The rig's diesel tank has a trough folded from 4 mm sheet: front, floor and back in one piece. It is 800 mm long and 330 mm high outside, and open at both ends and on top. Please design the pieces that close its two ends.

A flat lid, 800 mm long, will lie on the trough and on your pieces, so their upper edges must be level with the trough's. The tank is 540 mm wide overall, and the trough itself is 532 mm. All pipes enter through the lid.

The load is a full tank of diesel, 0.33 m deep, sloshing as the rig drives over rough ground. Two to a tank, 60 a year.

What is left to choose is mostly the thickness. The trough is 8 mm narrower than the tank, which leaves 4 mm for each end, the same as the trough's own sheet. Equal thicknesses weld evenly, with little risk of burning through.

Diesel 0.33 m deep presses with 830 × 9.81 × 0.33 = 2.7 kPa at the floor. Even if that acted over the whole plate, the bending stress across its 330 mm height would be about 14 MPa. That leaves plenty for sloshing, so the plate needs no ribs.

Each end is a plain rectangle of 800 × 330 mm in S235, set against the trough's edges and welded all round. It has no holes, so its only possible leaks are along the welds. Both ends are the same piece.

The model, in CadQuery:

```python
"""Fuel tank side."""

import cadquery as cq

FUEL_TANK = (540, 800, 330)
TANK_SHEET = 4

result = cq.Workplane("XY").box(
    TANK_SHEET, FUEL_TANK[1], FUEL_TANK[2], centered=(True, True, False)
)
```
